We need the turning top of a lifting vehicle, which carries a 200 kg rack. Take the middle of its underside as the origin. It covers a body of 880 x 600 mm with 130 mm corners, and its top is 15 mm up. It sits on a gear ring 213.8 mm across, whose top lies 2 mm up, with eight M8 threads on a 187 mm circle.

Four rack fixtures, 170 x 56 mm, stand on top, 222 mm from the centre, one towards each side; one may carry 1,400 N. Each has eight M6 screws. A thin 320 mm square cover plate with 100 mm corners lies flush in the middle. A camera looks up through the centre and needs 70 mm clear, with a window fixed below. A skirt that doesn't turn ends 5 mm below the underside, its corners reaching 272 mm out. A proximity switch that doesn't turn either also ends 5 mm below it, 150 mm from the centre towards one short end (-y); it finds the deck's zero by the head of an M6 screw in the underside. Keep it under 20 kg. Indoors; 200 a year.

Weight rules out steel: this shape would come to 46 kg, against about 16 kg in aluminium. The blank is laser-cut from 15 mm plate and machined from both sides on a vacuum table.

Pockets 10 mm deep in the underside save about 3.7 kg. They all lie more than 272 mm from the centre, so they never pass over the skirt's edge and its gap stays 5 mm. They also avoid the fixtures. Further in, the recesses for the cover plate and the gear leave 10 mm at the gear's edge. With 1,400 N acting 115 mm beyond it, a strip 200 mm wide sees 161,000/(200 x 10²/6) = 48 MPa.

A 2 mm recess centres the deck on the gear. Its screws are countersunk in the middle recess, so the cover plate hides them. The camera's opening is 76 mm. Four M8 threads and a pattern of plain holes complete the deck, and the upper edges are chamfered.

CAD program (CadQuery, mm):

```python
"""Deck."""

import math
import cadquery as cq

CLEAR = {3: 3.4, 4: 4.5, 5: 5.5, 6: 6.6, 8: 9.0}
SINK = 2.24  # ISO 10642 head diameter over thread diameter
LEAD_IN = 0.5
EDGE_BREAK = 0.3  # on cut edges that a hand meets


def four(x, y):
    """The corners of a rectangle about the origin."""
    return [(x, y), (-x, y), (-x, -y), (x, -y)]


def ring(circle, count, start=0):
    """Points on a bolt circle."""
    return [(circle / 2 * math.cos(math.radians(start + 360 * k / count)), circle / 2 * math.sin(math.radians(start + 360 * k / count))) for k in range(count)]


BODY_L, BODY_W, BODY_R = 880, 600, 130
DECK_T = 15
DECK_HOLE = 76
CENTRE_W, CENTRE_R, CENTRE_T, CENTRE_GAP = 320, 100, 3, 0.75
CENTRE_SCREWS = four(142, 55) + four(55, 142)
DECK_PAIRS, DECK_PAIR_D = four(146, 136) + four(146, 158), 10
DECK_DOTS, DECK_DOT_D, DECK_EYES = four(186, 150) + four(150, 186) + four(246, 226) + four(246, 246), 5, four(270, 270)
POCKET_DEPTH, POCKET_R = 10, 14  # lightening pockets in the underside, which never pass over the skirt's edge
POCKETS = [(s * x, e * y, w, l, r) for x, y, w, l, r in ((68, 347, 124, 146, POCKET_R), (198, 343, 112, 114, 40), (240, 221, 84, 62, POCKET_R)) for s, e in four(1, 1)]
FIXTURE_R = 222
CONE_X = 42
FIXTURE_SCREWS = [(x, 0) for x in (-73, -12, 12, 73)] + four(CONE_X, 21)
FIXTURES = [cq.Location((0, 0, 0), (0, 0, 1), turn) * cq.Location((0, -FIXTURE_R, 0)) for turn in (0, 90, 180, 270)]
FIXTURE_HOLES = [(place * cq.Location((x, y, 0))).toTuple()[0][:2] for place in FIXTURES for x, y in FIXTURE_SCREWS]
SLEW_OUTER_CIRCLE = 187
GEAR_HUB_D = 214
GEAR_PILOT = 2
DECK_SCREWS = ring(SLEW_OUTER_CIRCLE, 8, 22.5)
ZERO_SENSOR = (0, -150)
WINDOW_SCREWS = ring(92, 4, 45)


def rounded(w, l, r):
    """A rectangle with rounded corners."""
    return cq.Sketch().rect(w, l).vertices().fillet(r)


DECK_TAPPED = {6: FIXTURE_HOLES + [ZERO_SENSOR], 3: CENTRE_SCREWS + WINDOW_SCREWS}
DECK_OPEN_HOLES = [(DECK_PAIRS, DECK_PAIR_D), (DECK_DOTS, DECK_DOT_D), (DECK_EYES, 8)]

TOP = cq.Workplane("XY", origin=(0, 0, DECK_T))
RECESS = cq.Workplane("XY", origin=(0, 0, DECK_T - CENTRE_T))

deck = (
    cq.Workplane("XY")
    .placeSketch(rounded(BODY_W, BODY_L, BODY_R))
    .extrude(DECK_T)
    .faces(">Z")
    .edges()
    .chamfer(2 * LEAD_IN)
)
deck = deck.copyWorkplane(TOP).circle(DECK_HOLE / 2).cutThruAll()
deck = deck.cut(
    RECESS.placeSketch(rounded(CENTRE_W + 2 * CENTRE_GAP, CENTRE_W + 2 * CENTRE_GAP, CENTRE_R + CENTRE_GAP)).extrude(CENTRE_T)
)
for x, y, w, l, r in POCKETS:
    deck = deck.cut(cq.Workplane("XY", origin=(x, y, 0)).placeSketch(rounded(w, l, r)).extrude(POCKET_DEPTH))
deck = deck.cut(cq.Workplane("XY").circle(GEAR_HUB_D / 2).extrude(GEAR_PILOT))

# the underside's edges and the rim of the centre recess
rim = cq.selectors.BoxSelector((-CENTRE_W, -CENTRE_W, DECK_T - 0.1), (CENTRE_W / 2 + 5, CENTRE_W / 2 + 5, DECK_T + 0.1))
rim = cq.selectors.BoxSelector(
    (-CENTRE_W / 2 - 5, -CENTRE_W / 2 - 5, DECK_T - 0.1),
    (CENTRE_W / 2 + 5, CENTRE_W / 2 + 5, DECK_T + 0.1),
)
deck = deck.edges("<Z").add(deck.edges(rim)).chamfer(EDGE_BREAK)

# holes for ISO 10642 screws, their heads flush
deck = deck.copyWorkplane(RECESS).pushPoints(DECK_SCREWS).cskHole(CLEAR[8], SINK * 8, 90)
for size, points in DECK_TAPPED.items():
    deck = deck.copyWorkplane(TOP).pushPoints(points).hole(size)
for points, d in DECK_OPEN_HOLES:
    deck = deck.copyWorkplane(TOP).pushPoints(points).cskHole(d, d + 2 * EDGE_BREAK, 90)

result = deck
```
